This upright plate carries a microscope's focusing slide. Take x from its middle, z from its lower edge, y back from its front face.

**Behind**
- Carriage: M8 at x ±60, 6 mm dowels at x 0, both at z 12.5 and 202.5
- Junction box: M4, x ±28, z 285
- Earth: M4, x −80, z 250

**In front**
- Two rails, 15 × 400: M4 at x ±42, z 25 to 385 by 60; their blocks overhang to x ±59
- Upper bearing, z 383.5: M5 ±24, 6 mm dowels ±16
- Lower bearing, z 120: M4 ±15, 4 mm dowels ±8
- Scale: M4, x 82, z 58 and 358
- Sensors: M3, x −72, z 26.5, 44.5, 347, 365

**Ends**
- Motor bracket, z 410: M6 ±14, y 19; 6 mm dowels ±23, y 10
- Cable arm, z 0: M5 ±18, y 15

The 13 kg slide hangs 126 mm in front, acting at z 288 when raised. Twelve a year.

The plate is held only up to z 202.5, yet the raised slide loads it at z 288, so stiffness sets the thickness. The slide's moment is 13 × 9.81 × 0.126 = 16 N m. On a plate 200 wide and 30 thick this tilts the slide by 16,100 × 85 / (69,000 × 450,000) = 0.00004 rad.

I mill it from one 6061 block in two set-ups, so rails and both screw bearings share a face. Dowels repeat the bearings' and motor's line after service. The holes in the top and bottom edges are made in a jig.

The upper M8 heads lie under the path of the rail blocks, so all four are sunk 9 mm, 1 mm below the face.

Above z 390 the plate narrows to 110 mm, still wider than the 99 mm across the rails. The inside corners have 8.5 mm radii.

CAD program (CadQuery, mm):

```python
"""Z base."""

import cadquery as cq

PITCH = {2: 0.4, 2.5: 0.45, 3: 0.5, 4: 0.7, 5: 0.8, 6: 1, 8: 1.25, 12: 1.75, 16: 2, 24: 3}
CLEAR = {2: 2.4, 3: 3.4, 4: 4.5, 5: 5.5, 6: 6.6, 8: 9, 12: 13.5}
SPOT = {3: 6.5, 4: 8, 5: 10, 6: 11, 8: 15, 12: 20}
BREAK = 0.4  # broken edges and lead-ins
DOWEL_D, DOWEL_L = 6, 16  # ISO 2338 pins, in reamed holes
SMALL_DOWEL = (4, 10)  # where a block is too low for the larger pin
Z_EARTH = (-80, 250)
RAIL_BLOCK, RAIL_END = (34, 61, 28), 20
RAIL_PITCH, RUNNER_CAP = 60, 10
X_WIDTH = 170
RISER_W = 16
RISER_BOLT = 60
RISER_X = X_WIDTH / 2 + 2 + RISER_W / 2
BEAM = (2470, 146, 205)
BEAM_Z = 1170
BOX_BOLT = 28
HEAD_BOX_Z = 285
Z_BASE, Z_BASE_Z, Z_NECK = (200, 30, 410), 1165, (110, 20)  # neck: its width, and how far it rises over the shoulders
Z_GAUGE, Z_HOLES, Z_RAIL_FROM, Z_BLOCKS = 42, 7, 5, (91, 187)
Z_RANGE = (-35.5, 149)
Z_NUT = (46, 27, 30)
Z_NUT_FROM = 177
Z_NUT_FLANGE = 8
Z_BUFFER, Z_LOW_BUFFER = 15, 6  # when the lower one has given 2, the nut's screws stand on the steady as a hard stop
Z_THRUST = (64, 30, 25)
Z_THRUST_BOLT = 24
Z_THRUST_FROM = Z_NUT_FROM + Z_NUT[2] + Z_RANGE[1] + Z_BUFFER
Z_STEADY, Z_STEADY_BOLT = (44, 26, 15), 15
Z_STEADY_FROM = Z_NUT_FROM - Z_NUT_FLANGE + Z_RANGE[0] - Z_LOW_BUFFER - Z_STEADY[2]
Z_BRACKET_BOLT = (14, 19)
Z_THRUST_DOWEL, Z_STEADY_DOWEL, Z_BRACKET_DOWEL = (16, Z_THRUST[2] / 2), (8, Z_STEADY[2] / 2), (23, 10)  # a pair in each keeps the screw's bearings in line
Z_SCALE, Z_SCALE_X, Z_SCALE_FROM, Z_SCALE_BOLT = (20, 32, 320), 82, 48, 10
Z_SENSOR_X = -72
Z_OVERRUN = 0.5
Z_TRIP = RAIL_BLOCK[1] / 2 - RUNNER_CAP - Z_OVERRUN  # the sensors see the runners' steel, 4 away
Z_SENSORS = (Z_BLOCKS[0] + Z_RANGE[0] - Z_TRIP, Z_BLOCKS[1] + Z_RANGE[1] + Z_TRIP)


def tap(body, face, points, m, depth):
    """Blind thread, with three pitches of core hole behind it."""
    core = round(m - PITCH[m] + 0.01, 1)
    body = body.copyWorkplane(face).pushPoints(points).hole(core, depth + 3 * PITCH[m])
    return body.copyWorkplane(face).pushPoints(points).hole(m, depth)


def dowel_holes(body, face, points, d=DOWEL_D, length=DOWEL_L):
    """Bores that fit, with their lead-ins."""
    return body.copyWorkplane(face).pushPoints(points).cskHole(d, d + 2 * BREAK, 90, length / 2 + 1)


def pair(x, y):
    return [(-x, y), (x, y)]


Z_MIDDLE = BEAM_Z + BEAM[2] / 2 - Z_BASE_Z
Z_MOUNT = [(i * RISER_BOLT, Z_MIDDLE + j * RISER_X) for i in (-1, 1) for j in (-1, 1)]
Z_SCALE_BOLTS = [(Z_SCALE_X, Z_SCALE_FROM + z) for z in (Z_SCALE_BOLT, Z_SCALE[2] - Z_SCALE_BOLT)]
Z_SENSOR_BOLTS = [(Z_SENSOR_X, z + s * 9) for z in Z_SENSORS for s in (-1, 1)]
Z_THRUST_BOLTS = pair(Z_THRUST_BOLT, Z_THRUST_FROM + Z_THRUST[2] / 2)
Z_STEADY_BOLTS = pair(Z_STEADY_BOLT, Z_STEADY_FROM + Z_STEADY[2] / 2)
Z_UPPER_DOWELS = pair(Z_THRUST_DOWEL[0], Z_THRUST_FROM + Z_THRUST_DOWEL[1])
Z_LOWER_DOWELS = pair(Z_STEADY_DOWEL[0], Z_STEADY_FROM + Z_STEADY_DOWEL[1])


def make_z_base():
    w, t, h = Z_BASE
    neck, shoulder = Z_NECK[0] / 2, h - Z_NECK[1]
    front = cq.Workplane("XZ")  # points are (x, z)
    back = cq.Workplane("ZX", origin=(0, t, 0))  # points are (z, x)
    top = cq.Workplane("XY", origin=(0, 0, h))  # points are (x, y)
    bottom = cq.Workplane("YX")  # points are (y, x)

    base = (
        cq.Workplane("XZ")
        .polyline([
            (w / 2, 0), (w / 2, shoulder), (neck, shoulder), (neck, h),
            (-neck, h), (-neck, shoulder), (-w / 2, shoulder), (-w / 2, 0),
        ])
        .close()
        .extrude(-t)
        .edges("|Y")
        .edges(cq.selectors.BoxSelector((-neck - 1, -1, shoulder - 1), (neck + 1, t + 1, shoulder + 1)))
        .fillet(8.5)
    )

    rail_holes = [(s * Z_GAUGE, Z_RAIL_FROM + RAIL_END + k * RAIL_PITCH) for s in (-1, 1) for k in range(Z_HOLES)]
    base = tap(base, front, rail_holes, 4, 12)
    base = base.copyWorkplane(front).pushPoints(Z_MOUNT).cboreHole(CLEAR[8], SPOT[8], 9)
    base = dowel_holes(base, back, [(Z_MIDDLE - RISER_X, 0), (Z_MIDDLE + RISER_X, 0)])
    base = dowel_holes(base, front, Z_UPPER_DOWELS)
    base = dowel_holes(base, front, Z_LOWER_DOWELS, *SMALL_DOWEL)
    base = dowel_holes(base, top, pair(*Z_BRACKET_DOWEL))
    base = tap(base, front, Z_THRUST_BOLTS, 5, 13)
    base = tap(base, front, Z_STEADY_BOLTS + Z_SCALE_BOLTS, 4, 12)
    base = tap(base, front, Z_SENSOR_BOLTS, 3, 7)
    base = tap(base, back, [(HEAD_BOX_Z, -BOX_BOLT), (HEAD_BOX_Z, BOX_BOLT), (Z_EARTH[1], Z_EARTH[0])], 4, 9)
    base = tap(base, top, pair(*Z_BRACKET_BOLT), 6, 13)
    base = tap(base, bottom, [(t / 2, -18), (t / 2, 18)], 5, 11)
    return base


result = make_z_base()
```
